Inside an underwater vehicle's stern, a power converter and two boards need a carrier that also takes their heat to the bulkhead, which the water cools. The converter loses about 33 W.

Measure forward from the bulkhead's inner face, and from the hull's axis. The bulkhead has two M4 threads, 7 deep, 43 to each side and 18 above the axis. A 20 mm boss stands 11 high on the axis, two earth terminals sit 17 above it and 15 to each side, and leads come through all round. The free bore is 122 mm, the free length 156.

- Converter: 36 x 95, middle at 30, holes ±13 along and ±43 across, on top.
- Control board: 84 x 70, middle at 98, holes ±37 and ±30, on top.
- Power board: 104 x 100, middle at 98, holes ±47 and ±45, underneath, with a soft thermal pad against the carrier.

All holes are for M3. The whole stern slides out as one unit. 100 a year.

Heat decides the thickness. I use 4 mm 5052, which conducts well and bends without cracking. The plate is 108 wide and 152 long, and at its rear two tabs, 30 mm wide and 27 high, bend up flat against the bulkhead.

Between the tabs a notch 48 mm wide and 12 long clears the boss, the earth terminals and the leads. It is also the narrowest way for the heat: 33 W over 12 mm through 2 x 30 x 4 mm² of metal drops 12 K. The 18 mm of full plate from the converter's middle drops another 10, so the converter runs some 22 K above the bulkhead, joints and the boards' own heat not counted.

The plate lies on the hull's axis, where the bore is widest. The tabs' corners reach 59.5 mm from it, inside the 61 available. All twelve M3 holes are tapped through the 4 mm, so boards and converter mount from either side without nuts.

The part in CadQuery (millimetres):

```python
"""Tray. Two tabs bolt it to the bulkhead and lead the heat of converter and power board there.
x runs aft, with the bulkhead's inner face at x = 294; z runs up from the plate's underside, 2 below the hull's axis."""

import cadquery as cq

BULKHEAD_FACE = 294
TRAY_FRONT, TRAY_W, TRAY_T, TRAY_R, TRAY_NOTCH, TRAY_TAB_W, TRAY_TAB_H, TRAY_SCREW = 142, 108, 4, 4, 282, 30, 27, (43, 18)
CONVERTER_X = 264
CONVERTER_HOLES = (13, 43)
POWER_X = 196
POWER_HOLES = (47, 45)
CONTROL_X = 196
CONTROL_HOLES = (37, 30)
CLEARANCE = {2: 2.4, 2.5: 2.9, 3: 3.4, 4: 4.5, 5: 5.5, 6: 6.6, 8: 8.5}


def corners(x, y):
    return [(sx * x, sy * y) for sx in (-1, 1) for sy in (-1, 1)]


def angle_section(length, leg, t):
    """A sheet bent once: its outer corner at the origin, one leg along -x and the other along +y."""
    return [(0, 0), (0, leg), (-t, leg), (-t, t), (-length, t), (-length, 0)]


POWER_POSTS = [(POWER_X + x, y) for x, y in corners(*POWER_HOLES)]
CONTROL_POSTS = [(CONTROL_X + x, y) for x, y in corners(*CONTROL_HOLES)]
CONVERTER_SCREWS = [(CONVERTER_X + x, y) for x, y in corners(*CONVERTER_HOLES)]
TRAY_HOLES = POWER_POSTS + CONTROL_POSTS + CONVERTER_SCREWS

section = angle_section(BULKHEAD_FACE - TRAY_FRONT, TRAY_TAB_H, TRAY_T)
part = (
    cq.Workplane("XZ")
    .polyline([(x + BULKHEAD_FACE, z) for x, z in section])
    .close()
    .extrude(TRAY_W / 2, both=True)
)
part = part.edges(cq.selectors.NearestToPointSelector((BULKHEAD_FACE, 0, 0))).fillet(TRAY_R + TRAY_T)
part = part.edges(cq.selectors.NearestToPointSelector((BULKHEAD_FACE - TRAY_T, 0, TRAY_T))).fillet(TRAY_R)

notch = cq.Workplane("XY", origin=(TRAY_NOTCH, 0, 0)).box(
    BULKHEAD_FACE - TRAY_NOTCH, TRAY_W - 2 * TRAY_TAB_W, TRAY_TAB_H, centered=(False, True, False)
)
part = part.cut(notch)

# threads stand at the major diameter
part = (
    part.copyWorkplane(cq.Workplane("XY", origin=(0, 0, TRAY_T)))
    .pushPoints(TRAY_HOLES)
    .hole(3, TRAY_T + 1)
)
part = (
    part.copyWorkplane(cq.Workplane("YZ", origin=(BULKHEAD_FACE, 0, 0)))
    .pushPoints([(s * TRAY_SCREW[0], TRAY_SCREW[1] + TRAY_T / 2) for s in (-1, 1)])
    .hole(CLEARANCE[4], TRAY_T + 1)
)

result = part
```
